In each battery bay of a 52 V drone, one conductor collects the positive terminals: eight M5 studs in a row at 17 mm pitch. Counted from one end they are a tie to the other bay, two motor drives, two battery packs, two drives and a small 30 A supply; a drive takes 45 A in hover and 95 A for seconds. The conductor lies on an insulating rail 16 mm wide and 154 mm long, with M3 threads 72.5 mm to each side of the row's middle. Bolt-down fuses reach from it to posts whose tops stand 4 mm above that rail, and they must lie level. Eighty a year.

Copper flat bar carries this current in little room. The fuses lie level only if the bar is 4 mm thick, so width is what I can choose, and 12 mm gives 48 mm².

The packs sit in the middle of the row, so in normal flight each half feeds two drives and little else. That is 90 A in hover, or 1.9 A/mm², and 190 A for seconds, or 4 A/mm². Across a stud hole 26 mm² is left, which sees 7.3 A/mm² in those seconds.

The bar is sawn to 154 mm, the rail's full length, and drilled in a jig: eight 5.5 mm holes for the studs and a 3.4 mm hole near each end for the holding screws. It is tinned, so that the bolted contacts don't tarnish.

CAD program (CadQuery, mm):

```python
"""Busbar."""

import cadquery as cq

CLEAR = {3: 3.4, 4: 4.5, 5: 5.5, 6: 6.6, 8: 9}
ROW_PITCH, ROWS = 17, 8  # the fuse block in the closed end of each bay
BUS_W = 12
BUS_T = 4
TERMINAL_D = {1: 5, -1: 6}
SADDLE_EAR = 10
BUS_SCREW_Y = 72.5

ROWS_L = ROWS * ROW_PITCH
BUS_L = ROWS_L + 2 * SADDLE_EAR - 2
pole = 1

result = (
    cq.Workplane("XY")
    .box(BUS_W, BUS_L, BUS_T, centered=(True, True, False))
    .faces(">Z")
    .workplane()
    .rarray(1, ROW_PITCH, 1, ROWS)
    .hole(CLEAR[TERMINAL_D[pole]])
    .faces(">Z")
    .workplane()
    .pushPoints([(0, -BUS_SCREW_Y), (0, BUS_SCREW_Y)])
    .hole(CLEAR[3])
)
```
